Full 2-litre bottles, 106 mm across, 286 mm high and 2.1 kg each, must go down standing from a high lane to a lower belt, by gravity. The part is the metal floor of that chute. Its head edge lies 816 mm behind the lower belt's centre line, where the running surface is 319 mm above that belt. Two side walls, at 45 and 56.5 degrees to the lower belt, hold it; on the first side the chute's edge turns square to the head edge for its last 187 mm, and the wall follows it for 66 mm. A stainless cleat, 104 mm long and 7.94 mm thick, with its middle 153 mm from that side, is welded to the head edge and screwed to the high lane's bed. The sides are 154 mm apart at the foot and about 287 mm along the head, where bottles arrive in pairs. A 3 mm plastic wear sheet lies on top, with friction of 0.10 to 0.16, held by two M3 screws 14 mm from the head edge and 70 mm apart. The belt runs on under the chute's foot, and only the plastic may come within a millimetre of it. Fifty a year.

Friction sets the slope. At 20 degrees the tangent is 0.36, over twice the worst 0.16, so a bottle starts by itself even when the sheet is dirty. Steeper would only add speed.

A bottle that crosses a sharp 20 degree edge tips at once. The crest is therefore rolled to 300 mm radius, where a 106 mm base rocks over only 106² / (8 x 300) = 4.7 mm. At the foot the same radius eases the floor to 10 degrees before the belt.

The sheet is 1.9 mm stainless 304, laser-cut to the tapering plan between the walls and then rolled. One bottle in the middle of the widest part, a span of about 340 mm, carried by a strip 100 mm wide, causes about 30 MPa. The metal stops 16 mm short of the plastic's lip, where the slope has already lifted it 1.5 mm clear of the belt. Two M3 threads near the head hold the plastic, which can grow downhill.

CAD program (CadQuery, mm):

```python
"""Slide, drawn in the machine's X, Y and Z: Z = 0 is the floor, and the lower belt, here the shelf's, has its centre line at Y = 556 and its top at Z = 1090."""

import math
import cadquery as cq

t14 = 1.9
p3 = 4.76
p5 = 7.94
edge_break = 0.3  # on the open cut edges of long pieces, which hands and bottles meet
pick_y, shelf_z = 556, 1090
bed_w = 120.65
band_t = 1.2
liner_t = 3
lane_y = 1440
lane_z = 1410
near_y, far_y = pick_y - bed_w / 2, pick_y + bed_w / 2
near_corner, far_corner, near_angle, far_angle = (690, near_y), (580, far_y), 45, 56.5  # the throat is wide enough for a leaning bottle
near_l = 972
side_r = 6
slope, slide_foot = 20, 866  # foot, lip and crest are measured along the fall line
slide_r, lip_slope, slide_lip, lip_gap, lip_overhang = 300, 10, 848, 0.6, 16  # rounded crest and foot; the liner ends over the shelf's belt
slide_low, slide_high = shelf_z + 0.3, lane_z - band_t
slide_crest = slide_foot + (slide_high - slide_low) / math.tan(math.radians(slope))
slide_rear = lane_y - bed_w / 2 - p5
liner_inset = 14
liner_screw_xs = (1205, 1275)
liner_screw_d = 3


def ahead(point, angle, length, left=0):
    """The point that lies a length on from another at an angle, and a distance to its left."""
    c, s = math.cos(math.radians(angle)), math.sin(math.radians(angle))
    return point[0] + length * c - left * s, point[1] + length * s + left * c


fall_plane = cq.Plane(
    origin=(0, 0, 0),
    xDir=(*ahead((0, 0), near_angle, 1), 0),
    normal=(*ahead((0, 0), near_angle, 0, -1), 0),
)

lip_z, lip_rise, slide_rise = shelf_z + lip_gap + liner_t, math.tan(math.radians(lip_slope)), math.tan(math.radians(slope))
slide_knee = (lip_z - slide_low + slide_foot * slide_rise - slide_lip * lip_rise) / (slide_rise - lip_rise)


def slide_line(depth, knee_r, crest_r):
    """The ends of the straight runs of a line that lies so far under the sliding face, from the lip to past the crest."""
    def under(point, before, after):
        return ahead(point, (before + after) / 2, 0, -depth / math.cos(math.radians(after - before) / 2))

    def bend(point, before, after, radius):
        corner = under(point, before, after)
        run = radius * math.tan(math.radians(abs(after - before)) / 2)
        return ahead(corner, before, -run), ahead(corner, after, run)

    return [
        under(ahead((slide_lip, lip_z), lip_slope, lip_overhang), lip_slope, lip_slope),
        *bend((slide_knee, lip_z + (slide_knee - slide_lip) * lip_rise), lip_slope, slope, knee_r),
        *bend((slide_crest, slide_high), slope, 0, crest_r),
        under((slide_crest + 300, slide_high), 0, 0),
    ]


# The folded sheet, seen along its bends
top = slide_line(liner_t, slide_r - t14 / 2, slide_r + t14 / 2)
bottom = slide_line(liner_t + t14, slide_r + t14 / 2, slide_r - t14 / 2)
sheet = (
    cq.Workplane(fall_plane)
    .workplane(offset=-600)
    .moveTo(*top[0])
    .lineTo(*top[1])
    .tangentArcPoint(top[2], relative=False)
    .lineTo(*top[3])
    .tangentArcPoint(top[4], relative=False)
    .lineTo(*top[5])
    .lineTo(*bottom[5])
    .lineTo(*bottom[4])
    .tangentArcPoint(bottom[3], relative=False)
    .lineTo(*bottom[2])
    .tangentArcPoint(bottom[1], relative=False)
    .lineTo(*bottom[0])
    .close()
    .extrude(1200)
)

# Its outline from above, inside the two sides
inset = p3
rear = slide_rear
near_foot = (near_corner[0] - inset * math.tan(math.radians(near_angle) / 2), near_corner[1] + inset)
near_end = ahead(near_corner, near_angle, near_l - inset * math.tan(math.radians(90 - near_angle) / 2), inset)
far_foot = (far_corner[0] + inset * math.tan(math.radians(far_angle) / 2), far_corner[1] - inset)
far_end = (far_foot[0] + (rear - far_foot[1]) / math.tan(math.radians(far_angle)), rear)
plan = (
    cq.Workplane("XY")
    .polyline([near_foot, near_end, (near_end[0], rear), far_end, far_foot])
    .close()
    .extrude(2 * lane_z)
    .edges("|Z and >Y")
    .fillet(10)
    .edges("|Z")
    .edges(cq.selectors.NearestToPointSelector((*near_end, lane_z)))
    .fillet(side_r + 1)
)

# The cut edges are chamfered on both sides of the sheet, but not across its thickness
layer = (
    sheet.intersect(plan)
    .faces()
    .filter(lambda face: abs(face.normalAt().z) < 0.5)
    .edges()
    .filter(lambda edge: edge.Length() > 1.5 * t14)
    .chamfer(edge_break)
)

# M3 holes for the liner's screws
result = (
    layer.copyWorkplane(cq.Workplane("XY", origin=(0, 0, slide_high - liner_t)))
    .pushPoints([(x, slide_rear - liner_inset) for x in liner_screw_xs])
    .hole(liner_screw_d)
)
```
